A spring-loaded arm holds the syringe down on a bench pump, and this post, 24 mm to the side, carries the arm, lifting 28 mm and swinging all round by hand. Heights count from the top of the syringe holder, whose 8 mm H7 bore, 28 mm long, guides the post. The arm rests on that top face at 0; it is 3 mm thick with a 6 mm hole, and must stay on when the knob is off. The knob above it has an M4 thread 8 mm deep. Below, the post passes a sleeve of 8.2 mm bore. A spring reaches from -30.5 to -74.5 and pulls the post down with 5 to 11 N through a 0.5 mm shim and a DIN 6799 clip of size 6. The case floor is at -90.5. Yearly quantity: 1,200.

The post slides and turns in aluminium and is touched every day, so I use stainless 303 with turned ends and a centreless-ground shank of 7.95 mm, which leaves 0.05 mm of play. An arm force of 10 N at 24 mm puts only 240 / 28 = 9 N on the ends of the bore.

At the top, a 6.03 mm spigot takes the arm as a press fit, so the post cannot drop into the case without its knob. The spigot is 2.8 mm long, shorter than the arm is thick, so the knob clamps the arm against the shoulder and not the spigot.

Above it stands an M4 stud, 7.5 mm long with a relief at its root. It ends 7.3 mm above the arm, inside the knob's 8 mm of thread.

The clip's groove starts at -75.0, just under spring and shim. Two millimetres of post remain below it, and the end at -77.8 stays well clear of the floor.

The model, in CadQuery:

```python
"""Clamp post. Its origin lies on the shoulder that carries the arm."""

import cadquery as cq

LEAD_IN = 0.3  # chamfer at the upper edges of shank and spigot
RUBBER_FOOT_H = 12  # height
SHEET = 1
NOSE_R = 15.5
RISER_H = 31.5
CASE_Z = RUBBER_FOOT_H + SHEET
SHELF_Z = CASE_Z + 2 * NOSE_R
DECK_Z = SHELF_Z + RISER_H
HOLDER_H = 28
RELIEF_D, RELIEF_W = 3, 1.5  # behind an M4 stud
STUD_CHAMFER = 0.5
POST_HOLE, POST_PLAY = 8, 0.05
POST_STUD_L, POST_CHAMFER = 7.5, 0.5
SPIGOT_D, SPIGOT_L, SPIGOT_PRESS = 6, 2.8, 0.03  # the arm is pressed on, so the post stays up without its knob
LIFT = 28  # clears a 60 ml barrel
SLEEVE_L = 16
SLEEVE_FLANGE_T = 1.5
SHIM_T = 0.5
POST_CLIP = (6, 12, 0.7)  # DIN 6799: groove, outside, thickness
POST_GROOVE_W, POST_TAIL = 0.8, 2
SEAT_Z = DECK_Z - SHEET - SLEEVE_FLANGE_T - SLEEVE_L - LIFT  # where the spring stands
POST_GROOVE_Z = SEAT_Z - SHIM_T - DECK_Z - HOLDER_H  # from the post's shoulder
POST_L = POST_GROOVE_W + POST_TAIL - POST_GROOVE_Z


def stud_outline(length, z=0):
    """Half of an M4 stud that stands at that height, from its root to its tip."""
    return [(r, z + h) for r, h in ((RELIEF_D / 2, 0), (RELIEF_D / 2, RELIEF_W), (2, RELIEF_W), (2, length - STUD_CHAMFER), (2 - STUD_CHAMFER, length), (0, length))]


r, spigot = (POST_HOLE - POST_PLAY) / 2, (SPIGOT_D + SPIGOT_PRESS) / 2
post = (
    cq.Workplane("XZ")
    .polyline([
        (0, -POST_L),
        (r - POST_CHAMFER, -POST_L),
        (r, POST_CHAMFER - POST_L),
        (r, POST_GROOVE_Z - POST_GROOVE_W),
        (POST_CLIP[0] / 2, POST_GROOVE_Z - POST_GROOVE_W),
        (POST_CLIP[0] / 2, POST_GROOVE_Z),
        (r, POST_GROOVE_Z),
        (r, -LEAD_IN),
        (r - LEAD_IN, 0),
        (spigot, 0),
        (spigot, SPIGOT_L - LEAD_IN),
        (spigot - LEAD_IN, SPIGOT_L),
        *stud_outline(POST_STUD_L, SPIGOT_L),
    ])
    .close()
    .revolve(360, (0, 0), (0, 1))
)

result = post
```
